- Closes the connector box on a robot's base, and carries its sockets and a circuit board as one unit that can be taken out.
- Datum: the middle of the box's face, which is 270 wide there and 156 high; its sides are drafted, from 274 wide at the foot to 266 at the top. Its opening is 226 by 112, with M6 threads at ±122 and ±53.
- Two panel sockets on the outside: flange 113 by 43, body 80 by 33 going through, M4 screws on 103 by 32.
- One board on the inside: 96 by 96, on M3 standoffs at 86 by 86 with 4 mm studs.
- Heavy plugs are pulled off by hand.
- Indoors, with solvent wiping.
- One per robot, 300 a year.

Everything hangs on one flat plate, so the work is to fit two sockets and a board into an opening of 226 by 112. The sockets go one above the other on the left, at x = −58 and y = ±27, with 11 mm between their flanges. The board takes the right, centred at x = 56, and clears the opening's straight edges by 8 mm or more.

The plate is 264 by 148, inside the box's outline by 4 mm at the top and the foot, and at the sides by 5 mm low down and 1 mm high up. It is laser-cut from 4.76 mm S235. That thickness gives M4 nearly seven turns of thread and takes the whole 4 mm of the M3 studs, eight turns, so sockets and standoffs need no nuts, and it stays stiff when a plug is pulled.

The socket windows are 82 by 35, 1 mm clear on each side. Tumbling removes the burrs before zinc plating, as wires pass these edges.

The model, in CadQuery:

```python
"""Connector plate."""

import cadquery as cq

BOX_W = 270
BOX_H = 156
WINDOW = (226, 112)

PANEL_T = 4.76
SOCKET_ATS, SOCKET_CUT = [(-58, 27), (-58, -27)], (82, 35)  # heavy-duty housing, size 16 B
BOARD = (96, 96)
BOARD_AT = (56, 0)


def make_connector_plate():
    plate = (
        cq.Workplane("XY")
        .rect(BOX_W - 6, BOX_H - 8)
        .extrude(PANEL_T)
        .edges("|Z")
        .fillet(6)
    )
    windows = (
        cq.Workplane("XY")
        .pushPoints(SOCKET_ATS)
        .rect(*SOCKET_CUT)
        .extrude(PANEL_T)
        .edges("|Z")
        .fillet(3)
    )
    plate = plate.cut(windows)

    # M6 clearance holes for the plate bolts
    plate = (
        plate.faces(">Z")
        .workplane(origin=(0, 0, 0))
        .rarray(WINDOW[0] + 18, WINDOW[1] - 6, 2, 2)
        .hole(6.6)
    )
    # M4 threads for the sockets
    for x, y in SOCKET_ATS:
        plate = (
            plate.faces(">Z")
            .workplane(origin=(x, y, 0))
            .rarray(103, 32, 2, 2)
            .hole(4)
        )
    # M3 threads for the board
    return (
        plate.faces(">Z")
        .workplane(origin=(*BOARD_AT, 0))
        .rarray(BOARD[0] - 10, BOARD[1] - 10, 2, 2)
        .hole(3)
    )


result = make_connector_plate()
```
